- One of two middle posts in the end gate of a crate tray; it links the gate's pivot to its top rail.
- Datum: the deck's surface, at the post's centre line.
- Top rail: 25 mm square tube, underside at 148 mm.
- Gate skin: 1.5 mm steel on the post's inner side, from 2 to 168 mm up.
- Pivot ear: a tube 25 mm wide, on the post's outer side, up to 43 mm; the pivot's axis is 3 mm up.
- Nothing may touch the deck as the gate swings outward.
- Load: about 570 N from crates, a third of the gate's 1.7 kN.
- Everything is joined for good, then coated; water must not stay inside.
- 120 a year.

A post between a pivot and a rail is a short beam. With 570 N in the middle of about 157 mm, the bending moment is 22 Nm. A 25 mm square tube with a 1.5 mm wall sees 21 MPa from it, so the tube's size follows the rail's: the faces lie flush, and one stock size serves the gate's rail and posts. Only the pivot ears take another, 25 x 30 mm.

The post is 146 mm long, from the skin's lower edge at 2 mm to the rail's underside at 148. Both ends are sawn square, and there are no holes to drill.

The top is closed by the rail. The foot stays open, 2 mm clear of the deck. Hot air can leave while the post is welded and coated, and with the gate shut, rain that finds its way in runs out. Let right down, the tray's front gate hangs with this foot upward, and the rear one slopes some 20 degrees down toward its rail: their posts then catch rain, and empty only when the gate is shut again. So the post as drawn misses the need that no water stay inside. All four posts must get a notch in the outer wall's top edge, 8 mm wide and 4 mm deep, which the weld to the rail leaves open. With either gate down, that is the post's lowest point, and the water runs out there.

Mild steel tube welds easily to skin, rail and ear. A saw with a stop, and a round file for the notch, are all the equipment it takes.

The part in build123d (millimetres):

```python
"""End post, drawn lying along x: x = 0 is its foot, 2 mm above the deck, and +x points up to the rail."""

from build123d import *

BED_Z = 620
GATE_H = 200
TUBE = 25
GATE_WALL = 1.5
TUBE_R = 2.5
GATE_TOP = BED_Z + GATE_H
END_PANEL_Z = (649, 815)


def boss(d, z0, z1, at=((0, 0),), mode=Mode.ADD):
    with Locations(*[(x, y, (z0 + z1) / 2) for x, y in at]):
        Cylinder(d / 2, abs(z1 - z0), mode=mode)


def holes(d, at, plane=Plane.XY):
    """Holes right through, square to the plane."""
    with Locations(*[plane.location * Pos(x, y) for x, y in at]):
        Hole(d / 2)


def square_tube(size, wall, radius, width=None):
    with BuildSketch(Plane.YZ) as sketch:
        RectangleRounded(width or size, size, radius)
        RectangleRounded((width or size) - 2 * wall, size - 2 * wall, radius - wall, mode=Mode.SUBTRACT)
    return sketch.sketch


def wall_holes(d, xs, size):
    """Holes in a tube's upper wall only."""
    boss(d, 0, size, [(x, 0) for x in xs], Mode.SUBTRACT)


start = 0
end = GATE_TOP - TUBE - END_PANEL_Z[0]
one_wall = None
bores = ()
width = TUBE

with BuildPart() as part:
    extrude(Pos(start, 0, 0) * square_tube(TUBE, GATE_WALL, TUBE_R, width), end - start)
    if one_wall:
        wall_holes(one_wall[0], [one_wall[1]], TUBE)
    for bore in bores:
        holes(*bore)

result = part.part
```
